Sits on a small motor's upright shaft and carries a camera that tilts by hand. Datum: the shaft's axis at the motor's face; the camera looks forwards.

- Shaft: 5 mm, ending 9 to 9.5 mm up, with a flat over its last 6 mm.
- Fixed bracket below, up to 2 mm.
- A sensor, its top 7 mm up, lies 11.5 to 14.9 mm behind the axis. A magnet, 3 mm across and 2 mm thick, must pass 1 to 1.5 mm above it.
- Tilt pin: an M2.5 screw, crosswise, 10.5 mm forward and 10.3 mm up. Its nut is 5 mm across flats and must not turn.
- The camera's foot, 5 mm thick, swings on the pin from 1.0 to 6.2 mm left of centre, with a 0.5 mm washer beside it. It must stop at 15° up and, by its bevelled heel, at 45° down.
- A 100 N backward push, 16.5 mm above the pin, may follow.

Magnet height decides the form. The shaft's end must stop 6.5 mm deep in the blind bore, 1 mm above the disc's underside, where the magnet sits. The gap is then 1.0 to 1.5 mm, whatever the shaft's length within its tolerance.

So the bore is 5 mm wide right down to a flat floor 6.5 mm deep, finished with a boring tool. A bore 7 mm deep would let the shaft in 0.5 mm too far and leave a gap of only 0.5 to 1.0 mm.

A 12 mm hub and a 26 mm disc are turned together in 6061. An M3 set screw in the hub meets the flat.

At the front, two notches are milled to leave a 4 mm tongue for the pin. The left notch's shoulder, 3.2 mm behind the pin, meets the camera's foot at 15° up and its bevelled heel at 45° down. The right one, 2.6 mm behind the pin, lies 0.1 mm from the nut's flat and keeps it from turning. Small reliefs clear the notch corners.

The push puts about 520 N on the stop and 420 N on the pin. The wall ahead of the pin hole is 1.2 mm on the centreline and 0.7 mm at the tongue's right side. That is a weak spot and must be tested.

The pin is weaker still. The foot pulls it forwards at least 1.9 mm to the left of the tongue, which bends it with at least 800 N mm, or 900 MPa in an M2.5 thread. A class 8.8 screw yields at 640 MPa, so the pin must be class 12.9, which yields at about 1100 MPa. Even that yields if the stop bears further left and the pull moves more than 2.3 mm from the tongue, so the pin must be tested together with the wall.

The part in build123d (millimetres):

```python
"""Horn.

The origin is on the shaft's axis at the hub's underside, 2.5 to 3 mm above the motor's face. The front is -x, the left is -y.
"""

from math import cos, radians, sin
from build123d import *

LEAD_IN = 0.3
SERVO_SHAFT = 5
HORN_D, HORN_T, HORN_HUB_D, HORN_HUB_L = 26, 4.6, 12, 5.5
HORN_BORE_L = 6.5  # to a flat, bored floor: the shaft's end stops there and sets the magnet's height
HORN_SCREW_Z = 2.7
MAGNET_X, MAGNET_D, MAGNET_T = 10.5, 3, 2
TILT_X = -10.5
TILT_UP = 15
TILT_Z = HORN_HUB_L + HORN_T / 2
FORK_R = 2.5
TILT_HOLE = 2.6
TONGUE_Y, NUT_SHOULDER = (-0.5, 3.5), 2.6  # foot and tongue lie side by side; the far shoulder keeps the nut from turning
RELIEF = 0.6  # the cutter runs into each shoulder's corner
SHOULDER_X = TILT_X + (FORK_R + HORN_T / 2 * sin(radians(TILT_UP))) / cos(radians(TILT_UP))
UP = (Align.CENTER, Align.CENTER, Align.MIN)


def turned(points):
    """A half section of (radius, z) points, to revolve about z."""
    with BuildSketch(Plane.XZ) as section:
        Polygon(*points, align=None)
    return section.sketch


NOTCHES = ((-1, SHOULDER_X, TONGUE_Y[0]), (1, TILT_X + NUT_SHOULDER, TONGUE_Y[1]))  # they leave the tongue; the near shoulder stops the tilt

top, bore = HORN_HUB_L + HORN_T, SERVO_SHAFT / 2
with BuildPart() as horn:
    revolve(turned([(bore, LEAD_IN), (bore + LEAD_IN, 0), (HORN_HUB_D / 2 - LEAD_IN, 0), (HORN_HUB_D / 2, LEAD_IN), (HORN_HUB_D / 2, HORN_HUB_L), (HORN_D / 2, HORN_HUB_L),
                    (HORN_D / 2, top), (0, top), (0, HORN_BORE_L), (bore, HORN_BORE_L)]), Axis.Z)
    for side, x, y in NOTCHES:
        with BuildSketch():
            with Locations((x - HORN_D / 2, y + side * HORN_D / 2)):
                Rectangle(HORN_D, HORN_D)
        extrude(amount=top, mode=Mode.SUBTRACT)
        with Locations((x - RELIEF, y + side * RELIEF, 0)):
            Cylinder(1, top, align=UP, mode=Mode.SUBTRACT)
    with Locations((TILT_X, 0, TILT_Z)):
        Cylinder(TILT_HOLE / 2, HORN_D, rotation=(90, 0, 0), mode=Mode.SUBTRACT)
    with Locations(Pos(0, 0, HORN_SCREW_Z) * Rot(-90, 0, 0)):
        Cylinder(1.5, HORN_D, align=UP, mode=Mode.SUBTRACT)
    with Locations((MAGNET_X, 0, HORN_HUB_L)):
        Cylinder(MAGNET_D / 2 + 0.05, MAGNET_T, align=UP, mode=Mode.SUBTRACT)

result = horn.part
```
